The rear bearing of a servo motor fixes the shaft's position for an encoder that reads across 0.2 mm. Something must hold its outer ring back in the bracket when the shaft is pulled forward with 168 N.

Take the ring's front face as datum. The ring is 35 mm outside, and its flat land starts at 28.6 mm. Inside that lie the seal and the turning inner ring. The bracket's boss is 42 mm across and ends 0.15 mm behind the datum. Around it are three M3 threads, 22.5 mm from the axis at 0°, 120° and 240° from the horizontal.

The potted winding begins 3.4 mm in front of the datum. At the top a power socket reaches back past it: it spans 8.1 mm either side of the middle, from 24.5 mm above the axis upward.

We build 20,000 motors a year, one of these in each.

With 3.4 mm before the winding, a flat plate with sunk screws is the form that fits. I stamp it from 2.5 mm DC01, countersink it and zinc-plate it. That leaves 0.9 mm of air; a 3 mm cap head on top would hit the resin.

The 30 mm bore covers the outer ring's land for 2.5 mm all round and keeps off the seal. The ring stands 0.15 proud of its boss, so the plate meets the ring first and clamps it.

The outline is a 21 mm radius with three square-cornered ears, rounded by 5 mm. Between the ears it stays close to the boss, and it passes the socket's corner with about 0.6 mm to spare.

Each countersink is 6.72 mm wide and 1.66 deep, which leaves 0.84 mm of plate under it. The pull puts 56 N on each ear. At 6.25 mm from the screw that bends the ear with about 44 MPa beside the countersink, low for this steel. Tightening loads it harder: an M3 at 1 N m pulls with about 1.7 kN, and DC01 can yield from 140 MPa, which is some 180 N on an ear. So the screws bend the ears down to the boss, by up to 0.15 mm, and the plate can take a slight set. The pull is under a third of that 180 N, so the ring stays held, but a new bearing needs a new plate.

The model, in FreeCAD:

```python
"""Bearing retainer.

z = 0 is the face that lies on the bearing's outer ring. z runs forward in the motor,
so the countersinks face the winding, despite the name of facing_rear().
"""

import math
import FreeCAD as App
import Part
from FreeCAD import Vector

CLEAR = {2.2: 2.5, 2.5: 2.9, 3: 3.4, 4: 4.5}  # clearance drills
REAR_BOSS_D = 42
RETAINER_T, RETAINER_BORE, RETAINER_EAR_R = 2.5, 30, 5
RETAINER_SCREW, RETAINER_SCREW_R, RETAINER_SCREWS = (3, 10), 22.5, 3
RETAINER_SINK = 6.72


def polar(r, angle):
    return r * math.cos(math.radians(angle)), r * math.sin(math.radians(angle))


def profile(*points):
    """A closed outline; its points are (x, y, radius). The third number rounds that corner."""
    corners = [Vector(x, y, 0) for x, y, radius in points]
    arcs = []
    for i, (x, y, radius) in enumerate(points):
        corner = corners[i]
        back = (corners[i - 1] - corner).normalize()
        ahead = (corners[(i + 1) % len(corners)] - corner).normalize()
        inward = (back + ahead).normalize()
        half = back.getAngle(ahead) / 2
        setback = radius / math.tan(half)
        middle = corner + inward * (radius / math.sin(half) - radius)
        arcs.append((corner + back * setback, middle, corner + ahead * setback))

    edges = []
    for i, (start, middle, end) in enumerate(arcs):
        edges.append(Part.Arc(start, middle, end).toShape())
        edges.append(Part.LineSegment(end, arcs[(i + 1) % len(arcs)][0]).toShape())
    return Part.Face(Part.Wire(edges))


def facing_rear(z, places):
    return [Vector(x, y, z) for x, y in places]


def retainer_screws():
    return [polar(RETAINER_SCREW_R, k * 360 / RETAINER_SCREWS) for k in range(RETAINER_SCREWS)]


def retainer_outline():
    """Corners and their radii: a square-cornered ear at each screw, and a round flank between."""
    r, step = REAR_BOSS_D / 2, 360 / RETAINER_SCREWS
    ear, flank = r * math.sqrt(2), r / math.cos(math.radians(step / 2 - 45))
    return [corner for k in range(RETAINER_SCREWS) for corner in ((*polar(ear, k * step), RETAINER_EAR_R), (*polar(flank, (k + 0.5) * step), r))]


retainer = profile(*retainer_outline()).extrude(Vector(0, 0, RETAINER_T))
retainer = retainer.cut(Part.makeCylinder(RETAINER_BORE / 2, RETAINER_T))

screw_r, sink_r = CLEAR[RETAINER_SCREW[0]] / 2, RETAINER_SINK / 2
sink_depth = sink_r - screw_r  # 90 degree countersink
down = Vector(0, 0, -1)
for place in facing_rear(RETAINER_T, retainer_screws()):
    retainer = retainer.cut(Part.makeCylinder(screw_r, RETAINER_T, place, down))
    retainer = retainer.cut(Part.makeCone(sink_r, screw_r, sink_depth, place, down))

result = retainer
Part.show(result)
```
